A motor controller board needs a case on the plastic floor of a small electric cart, three a year. Spilt drinks may drip from above and lie on the floor for a while.

Datum: the board's middle, on the floor. The board is 140 x 96 x 1.6 mm, with holes for 2.9 mm screws at (±65, ±43) and solder joints underneath.

Its sockets face outward and are plugged from outside. On the -y edge: one at x 0, 17 mm wide with its plug, and two at x ±39, 13 mm wide. The others are 8 mm wide: one on the +y edge at x -17, and three on each short edge at y 9, 20 and 31.

Screws of 3.5 mm come up through the floor at (±78, -10). A lid with a 9 mm skirt sits 32 mm above the floor, on screws at the same two places. The flat floor measures 220 x 140 mm.

The board has to stay above a puddle while ten plugs reach it from four sides. The case is printed in PA12, since three a year justify no tool and the wall is full of notches.

Floor and walls are 2 mm thick, with 1 mm of room round the board. Four pillars hold the board 9 mm above the cart's floor, which leaves 7 mm for the solder joints. The notches start at that height and run up to the rim, so the board drops in with its sockets fitted. Small props beside the sockets take the push of a plug, which would otherwise bend the board. The socket on the +y edge has its own at (-27, 43), since the board would otherwise span 130 mm between its pillars there.

The pilots in the pillars are 8 mm deep. At the pillars' full 9 mm they would open through the case's underside, where a spilt drink can creep up the screws' threads to the board. A depth of 8 mm leaves 1 mm of floor and still takes a 9.5 mm screw, since 7.9 mm of it stands below the board.

Two ears stand outside the short walls at full height. One 2.8 mm pilot runs through each, taking the floor's screw from below and the lid's from above. The case is 165 mm wide over the ears.

The model, in build123d:

```python
"""Controller case."""

from build123d import *

PILOT = {2.9: 2.3, 3: 2.3, 3.5: 2.8, 4.2: 3.3}  # holes for screws that cut their own thread
BOARD = (140, 96)
BOARD_Z = 9
BOARD_HOLES = [(sx * 65, sy * 43) for sx in (-1, 1) for sy in (-1, 1)]
BOX_WALL = 2
BOX_H = 32
BOX_BOSSES = [(s * 78, -10) for s in (-1, 1)]
SOCKETS = {"power": (0, -35, 7.2, -90), "right motor": (39, -40, 5, -90), "left motor": (-39, -40, 5, -90),  # XT60 and XT30
           "charger": (-17, 42, 2.5, 90),
           **{name: (s * 64, 9 + 11 * k, 2.5, 90 - 90 * s) for s, names in ((1, ("right tail", "steering", "right head")), (-1, ("left tail", "left head", "stop"))) for k, name in enumerate(names)}}  # JST XH
UP = Vector(0, 0, 1)
DOWN = Vector(0, 0, -1)
ON = (Align.CENTER, Align.CENTER, Align.MIN)
SIDES = (1, -1)  # right, left


def place(origin, z=UP, x=None):
    """A place with its z axis, and its x axis if that matters."""
    return Location(Plane(origin, x_dir=x, z_dir=z))


def holes(points, d, depth, way=DOWN):
    """Holes in the piece that is being built, from these points along this way."""
    with Locations(*[place(p, way) for p in points]):
        Cylinder(d / 2, depth, align=ON, mode=Mode.SUBTRACT)


def mix(a, b, f):
    return tuple(p + (q - p) * f for p, q in zip(a, b))


def box_plan(grow=0):
    with BuildSketch() as plan:
        RectangleRounded(BOARD[0] + 2 + 2 * (BOX_WALL + grow), BOARD[1] + 2 + 2 * (BOX_WALL + grow), 5 + grow)
        SlotCenterPoint(mix(*BOX_BOSSES, 0.5), BOX_BOSSES[0], 9 + 2 * grow)
    return plan.sketch


with BuildPart() as case:
    with BuildSketch():
        add(box_plan())
    extrude(amount=BOX_H)
    with BuildSketch(Plane.XY.offset(BOX_WALL)):
        RectangleRounded(BOARD[0] + 2, BOARD[1] + 2, 3)
    extrude(amount=BOX_H, mode=Mode.SUBTRACT)
    with BuildSketch(Plane.XY.offset(BOARD_Z)):  # the sockets stand out through notches in the walls
        for x, y, pitch, facing in SOCKETS.values():
            with Locations(Location((x, y), facing)):
                Rectangle(18, 2 * pitch + 7, align=(Align.MIN, Align.CENTER))
    extrude(amount=BOX_H, mode=Mode.SUBTRACT)
    with Locations(*BOARD_HOLES):
        Cylinder(3.25, BOARD_Z, align=ON)
    with Locations(*[(s * x, y) for s in SIDES for x, y in ((18, -43), (66, 0))], (-27, 43)):  # props beside the sockets
        Cylinder(2, BOARD_Z, align=ON)
    holes([(*p, BOARD_Z) for p in BOARD_HOLES], PILOT[2.9], BOARD_Z - 1)  # blind, to keep a puddle from the screws
    holes(BOX_BOSSES, PILOT[3.5], BOX_H, UP)

result = case.part
```
